- This nut tensions the spring that keeps a conical selector plug tight in its housing, under the arm of a laboratory dispenser.
- Datum: the underside of a 12.8 mm washer that rests against the housing; the nut hangs below it.
- Plug: PTFE screw, M6 × 0.75, ending 3.9 mm below the datum. A flat runs down one side of the screw, 2.3 mm from its axis; it turns the washer with the plug, so that rubbing on the housing cannot undo the nut.
- Wave spring: 8 mm inside, 10.8 mm outside. It must be 2.1 mm high when set, where it gives 30 N at a rate of 15 N/mm, and must stay centred.
- Fitted from below with a hand driver. It turns with the plug, a quarter turn each way.
- The arm's walls pass down over it, about 21 mm apart.
- Normally dry, but acid or solvent may weep past the plug. Steamed at 121 °C.
- Yearly need: 20,000.

The spring's force depends on its height: 0.1 mm too much costs 1.5 N. So the nut should be easy to set by gauge. Its spring groove is 1.7 mm deep, and the 2.1 mm spring stands 0.4 mm out of it. A 0.4 mm feeler between nut and washer therefore sets 30 N.

The groove runs from 7.8 to 11.1 mm across, which centres the spring with little play. The outside, 12.8 mm, matches the washer.

The nut is moulded in PVDF, which is stiff, bears the steam and stands acid that weeps down, though ketones swell it. The thread is 3.5 mm long, or 4.7 turns, to spread the 30 N over the soft PTFE screw, whose flat takes about a fifth of each turn.

The screw ends flush with the underside, so a slot 1.2 mm wide lies on both sides of it, for a forked driver. The slot is 0.8 mm deep and leaves 1 mm under the groove. It also holds the nut while the mould's core unscrews.

The part in build123d (millimetres):

```python
"""Plug nut. Origin on its underside. The wave spring lies in its groove."""

from build123d import *

PLAY = 0.15  # a side, between mouldings
STANDING = (Align.CENTER, Align.CENTER, Align.MIN)
PLUG_SCREW = 6
WAVE_D = 10.8
WAVE_BORE = 8
PLUG_NUT_D, PLUG_NUT_H, PLUG_NUT_FLOOR = 12.8, 3.5, 1.8


def spin(*points, on=Plane.XZ, mode=Mode.ADD):
    """Revolves an (r, z) profile about the plane's upright axis; a third figure rounds that corner."""
    with BuildSketch(on) as profile:
        Polygon(*[p[:2] for p in points], align=None)
        for r, z, radius in (p for p in points if len(p) == 3):
            fillet(profile.vertices().sort_by_distance((r, z, 0))[0], radius)
    return revolve(profile.sketch, Axis(on.origin, on.y_dir), mode=mode)


r, top, outer, inner = PLUG_NUT_D / 2, PLUG_NUT_H, WAVE_D / 2 + PLAY, WAVE_BORE / 2 - 0.1
with BuildPart() as nut:
    spin((PLUG_SCREW / 2, 0), (r - 1, 0), (r - 0.05, 1.4), (r, top), (outer, top), (outer, PLUG_NUT_FLOOR), (inner, PLUG_NUT_FLOOR), (inner, top),
         (PLUG_SCREW / 2, top))
    Box(2 * r - 3, 1.2, 0.8, align=STANDING, mode=Mode.SUBTRACT)  # for a forked driver

result = nut.part
```
